A boat's rope release sits on the stern deck, with its servo hanging through a window into the dry hull. This piece seals that joint. x runs aft, y starboard, from the bow tip.
- Flat metal faces above and below. The release covers x 943 to 1,021 and y ±33, its corners cut off by 9 mm.
- Window: 22 x 58 mm, corners R3, centred at (976, 0).
- Four M3 screws clamp the joint, at (953, ±27) and (991, ±28.5).
- The stiffened part of the deck ends at x 997.5 and the deck itself at x 1,000. Beyond that the release overhangs and drains downward through holes that begin at x 1,001.
- The deck can be awash; sun, silt, brackish water.
- 200 a year, plus spares.

Both faces are flat and the screws are close together, so a flat ring does the job and no groove has to be milled. It is cut from 1 mm EPDM sheet, which stands sun and water, and is squeezed to 0.8 mm. A laser cuts it without a die, so spares can be made in any number.

The outline follows the release's foot, with one exception. It stops at x 997.5, where the stiffened deck ends: rubber beyond that would have nothing firm to press on, and would hang towards the drain holes.

The window is cut to the deck's own size. That leaves 4 mm of rubber beside its ends, 10.5 mm behind it and 22 mm in front. The narrow strips at the ends are critical, and so are the 2.7 mm between the window and the two aft screw holes; there are screws near all of them. The screw holes are 3.4 mm, so the screws also locate the gasket during fitting.

CAD program (FreeCAD, mm):

```python
"""Release gasket. Seals the servo's window in the deck; drawn at its free thickness"""

import FreeCAD as App
import Part
from FreeCAD import Vector

FLAT_SEAL = 1
CLEAR = {3: 3.4, 4: 4.5, 5: 5.5, 8: 8.5}
RELEASE_X = (943, 1021)
RELEASE_HALF = 33
RELEASE_CHAMFER = 9
RELEASE_FOOT_SCREW = (953, 27)
RELEASE_SCREWS = [(953, -27), (991, -28.5), (991, 28.5)]
RELEASE_PAD_X = (944, 997.5)
SERVO_X = 976
SERVO_WINDOW = (22, 58)


def holes(places, d):
    return [Part.makeCylinder(d / 2, FLAT_SEAL + 2, Vector(x, y, -1)) for x, y in places]


def release_outline():
    front, back, half = RELEASE_X[0], RELEASE_PAD_X[1], RELEASE_HALF
    points = [
        (front, half - RELEASE_CHAMFER),
        (front, RELEASE_CHAMFER - half),
        (front + RELEASE_CHAMFER, -half),
        (back, -half),
        (back, half),
        (front + RELEASE_CHAMFER, half),
    ]
    return Part.Face(Part.makePolygon([Vector(x, y, 0) for x, y in points + points[:1]]))


gasket = release_outline().extrude(Vector(0, 0, FLAT_SEAL))

length, width = SERVO_WINDOW
window = Part.makeBox(length, width, FLAT_SEAL + 2, Vector(SERVO_X - length / 2, -width / 2, -1))
window = window.makeFillet(3, [e for e in window.Edges if e.BoundBox.ZLength > 1])

gasket = gasket.cut([window] + holes([RELEASE_FOOT_SCREW, *RELEASE_SCREWS], CLEAR[3]))

result = gasket
Part.show(result)
```
